On top of a forklift's fork carriage, a small sensor hub and its plugs need shelter from cartons that lean back off the pallet. With x from the truck's centre, y from the fork heel (negative toward the mast) and z from the floor with forks down, the carriage's top face is at z 472 and runs from y -84 to 0. Cables rise through an opening in it, 80 x 30 mm, centred at (130, -50). The hub is 130 mm wide, 60 high and 20 deep, faces the mast, and has two M4 screws at x 118 and 262, z 620. Lifting chains run behind, at y -87. A separate lid closes the top at z 846. The hub must stay reachable from the mast side, and 400 sets are built a year.

Shelter is needed from the front and sides, and access from behind, so the hood is an upright channel open toward the mast. It is laser-cut from 4 mm DC01, which bends easily, and folded twice with a 4 mm inside radius. Its foot is welded to the carriage.

The front wall stands at y -16, so a straight load face at the heel doesn't touch it. It is 275 mm wide, from x 30 to 305, and so covers the cable opening and the hub with room for leads at both ends. The sides are 66 mm deep. They enclose the hub and its plugs and stop at y -82, 5 mm short of the chains.

At 4 mm the wall takes the two M4 threads directly, nearly six turns each, which is enough for a light hub. The walls are 374 mm high and end square under the lid.

The model, in FreeCAD:

```python
"""Sensor hood."""

import FreeCAD as App
import Part
from FreeCAD import Vector

SIDES = (-1, 1)
CARRIAGE_TOP = 472
HOOD_X, HOOD_Y, HOOD_TOP, HOOD_T = (30, 305), (-16, -82), 850, 4
EAR, EAR_T = 14, 4
NODE_X, NODE_Z, NODE_W = 190, 620, 130
NODE_SCREW_D, NODE_SCREW_L = 4, 8


def u_section(width, depth, t, r, height):
    """A bent channel with its back on y = 0, open toward -y."""
    blocks = []
    for inset in (0, t):
        block = Part.makeBox(width - 2 * inset, depth - inset, height, Vector(inset - width / 2, -depth, 0))
        bends = [e for e in block.Edges if e.BoundBox.ZLength > height / 2 and e.CenterOfMass.y > -depth / 2]
        blocks.append(block.makeFillet(r + t - inset, bends))
    outer, inner = blocks
    return outer.cut(inner)


hood = u_section(HOOD_X[1] - HOOD_X[0], HOOD_Y[0] - HOOD_Y[1], HOOD_T, HOOD_T, HOOD_TOP - HOOD_T - CARRIAGE_TOP)
hood.translate(Vector(sum(HOOD_X) / 2, HOOD_Y[0], CARRIAGE_TOP))

for s in SIDES:
    head = Vector(NODE_X + s * (NODE_W + EAR) / 2, HOOD_Y[0] - HOOD_T - EAR_T, NODE_Z)
    hood = hood.cut(Part.makeCylinder(NODE_SCREW_D / 2, NODE_SCREW_L + 12, head, Vector(0, 1, 0)))

result = hood
Part.show(result)
```
